The front of a small thermal camera is closed by this lid, which lets the lens through and helps to cool the electronics behind it. Measured from the camera's tilt axis, with y aft and z up, the core's front is at y = -9.5 and carries a lens lock ring 23 mm in diameter that ends at y = -16; the rear shell's rim lies at y = -7, is 42.8 mm wide inside between z = -19.2 and 39.7, narrowing above z = 27 to about 30 mm at the top, and has screw seats at y = 0, at x, z = (±15.5, -11) and (±14.5, 21), for 2.2 mm screws that come from behind and reach to y = -5.2. The camera flies outdoors in dry weather, and 1,000 lids are made a year.

A flat, drafted cap in ASA draws straight off its mould, so I keep every feature in that direction and avoid slides.

The face lies at y = -13 with a 1.3 mm wall, which leaves 2.2 mm in front of the core. A 23.6 mm hole clears the lock ring by 0.3 mm all round, so the lens can be focused and locked with the lid on.

The skirt enters the shell by 1.5 mm with 0.15 mm of play at the sides. Its lower edge stands 0.55 mm clear instead, and the gate's stub hides there. Four 4.4 mm bosses run back to the seats at y = 0, and the screws bite 5.2 mm into them.

Six slots on each side cut through the corner between face and flank. They let air in, yet open toward the front, so the mould forms them without a side action. The face's edges are rounded by 0.8 mm.

CAD program (FreeCAD, mm):

```python
"""Camera lid."""

import math
import FreeCAD as App
import Part
from FreeCAD import Vector

DRAFT, FINE_DRAFT = 1, 0.6
PILOT_MOUTH = 1.9                       # of the deep, tapered pilot holes
CAMERA = [(-20.2, -18, 2.5), (20.2, -18, 2.5), (20.2, 27, 2.5), (14, 38.5, 2.5), (-14, 38.5, 2.5), (-20.2, 27, 2.5)]     # x, z, r
CAMERA_FACE = -13
CAMERA_SEAM = -7
CAMERA_WALL = 1.3
BROW = 3
LID_EDGE = 0.8
CAMERA_ROOT, BOSS_ROOT = 0.65, 0.5      # radii inside shell and lid: between walls, and at the roots of bosses
LID_LAP, LID_PLAY = 1.5, 0.15
LID_GATE_PLAY = 0.55                    # under the lid, where the gate's vestige stands
CAMERA_SCREWS = [(-15.5, -11), (15.5, -11), (-14.5, 21), (14.5, 21)]
LID_VENTS = (6, -15, 3.4, 1.4)          # count, lowest z, pitch, height
LOCK_RING_D = 23
sin, cos, tan = (lambda a, f=f: f(math.radians(a)) for f in (math.sin, math.cos, math.tan))


def polar(radius, angle):
    return Vector(radius * cos(angle), 0, radius * sin(angle))


def belt(circles, y, inset=0.0):
    """The outline at y drawn tight round circles (x, z, r), which are listed anticlockwise."""
    rims = [(Vector(x, y, z), r - inset) for x, z, r in circles]
    pairs = list(zip(rims, rims[1:] + rims[:1]))
    normals = [math.degrees(math.atan2((b - a).z, (b - a).x) - math.acos((ra - rb) / (b - a).Length)) for (a, ra), (b, rb) in pairs]
    edges = []
    for k, ((a, ra), (b, rb)) in enumerate(pairs):
        start, sweep = normals[k - 1], (normals[k] - normals[k - 1]) % 360
        first, middle, last = (a + polar(ra, start + sweep * part) for part in (0, 0.5, 1))
        edges.append(Part.Arc(first, middle, last).toShape())
        edges.append(Part.LineSegment(last, b + polar(rb, normals[k])).toShape())
    return Part.Wire(edges)


def cup(circles, y, depth, inset=0.0):
    """A drafted block that runs forward from y; with an inset, the room inside it."""
    length = depth - inset
    return Part.makeLoft([belt(circles, y, inset), belt(circles, y - length, inset + length * tan(DRAFT))], True, True)


def post(y, spots, diameter, length, draft=FINE_DRAFT):
    """Round posts that run forward from y at the given spots; a negative draft widens."""
    far = diameter / 2 - length * tan(draft)
    forward = Vector(0, -1, 0)
    if draft:
        return [Part.makeCone(diameter / 2, far, length, Vector(x, y, z), forward) for x, z in spots]
    return [Part.makeCylinder(diameter / 2, length, Vector(x, y, z), forward) for x, z in spots]


def prism(points, reach):
    """A polygon drawn on the YZ plane, run out to both sides of it."""
    face = Part.Face(Part.makePolygon(points + points[:1]))
    return face.translated(Vector(-reach, 0, 0)).extrude(Vector(2 * reach, 0, 0))


def bevel(y, z, run, rise, inset):
    """All that lies beyond a bevel across the camera's corner at y, z; run and rise go from the corner into the housing."""
    a, b = Vector(0, y + run, z), Vector(0, y, z + rise)
    way = (b - a).normalize()
    out = Vector(0, -rise * math.copysign(1, run * rise), -run * math.copysign(1, run * rise)).normalize()
    a, b = a - out * inset - way * 6, b - out * inset + way * 6
    return prism([a, b, b + out * 15, a + out * 15], 40)


CAMERA_TOP, CAMERA_BOTTOM = CAMERA[3][1] + CAMERA[3][2], CAMERA[0][1] - CAMERA[0][2]
LID_INSET = CAMERA_WALL + LID_PLAY
LID_BOTTOM = CAMERA_BOTTOM + CAMERA_WALL + LID_GATE_PLAY
WELL_Y = 0                              # floor of the screw wells, where the lid's bosses seat


def lid_body(inset=0.0):
    outline = [(x - math.copysign(LID_INSET, x), LID_BOTTOM + r if z < 0 else z - LID_INSET * (1 if z > 30 else 0.3), r) for x, z, r in CAMERA]
    body = cup(outline, CAMERA_SEAM + LID_LAP, CAMERA_SEAM + LID_LAP - CAMERA_FACE, inset)
    body = body.cut(bevel(CAMERA_FACE, CAMERA_TOP - LID_INSET, CAMERA_SEAM - CAMERA_FACE - 0.5, -BROW, inset)).removeSplitter()
    if inset:
        edges = [e for e in body.Edges if all(v.Y < CAMERA_SEAM for v in e.Vertexes)]
        return body.makeFillet(CAMERA_ROOT + CAMERA_WALL - inset, edges)
    edges = [e for e in body.Edges if all(abs(v.Y - CAMERA_FACE) < 1e-3 for v in e.Vertexes)]
    return body.makeFillet(LID_EDGE, edges)


def lid_vents():
    count, low, pitch, height = LID_VENTS

    def outline(x, y, z, grow):
        dx, dz = 5 / 2 + grow, height / 2 + grow
        return Part.makePolygon([Vector(x + i * dx, y, z + k * dz) for i, k in ((-1, -1), (1, -1), (1, 1), (-1, 1), (-1, -1))])

    y = CAMERA_FACE + 3
    return [Part.makeLoft([outline(i * 21.5, y, low + k * pitch, 0),
                           outline(i * 21.5, y - 4, low + k * pitch, 4 * tan(DRAFT))], True, True)
            for i in (-1, 1) for k in range(count)]


inner = CAMERA_FACE + CAMERA_WALL
lid = lid_body().cut(lid_body(CAMERA_WALL)).removeSplitter()
lid = lid.cut(lid_vents()).removeSplitter()
lid = lid.fuse(post(WELL_Y, CAMERA_SCREWS, 4.4, WELL_Y - inner + 0.3, -DRAFT * FINE_DRAFT if False else -DRAFT)).removeSplitter()
roots = [e for e in lid.Edges if any(e.CenterOfMass.distanceToPoint(Vector(x, inner, z)) < 0.01 for x, z in CAMERA_SCREWS)]
lid = lid.makeFillet(BOSS_ROOT, roots)
lid = lid.cut(post(WELL_Y, CAMERA_SCREWS, PILOT_MOUTH, WELL_Y - inner, DRAFT))
lid = lid.cut(post(inner + 0.1, [(0, 0)], LOCK_RING_D + 0.6, 3, 0)).removeSplitter()

result = lid
Part.show(result)
```
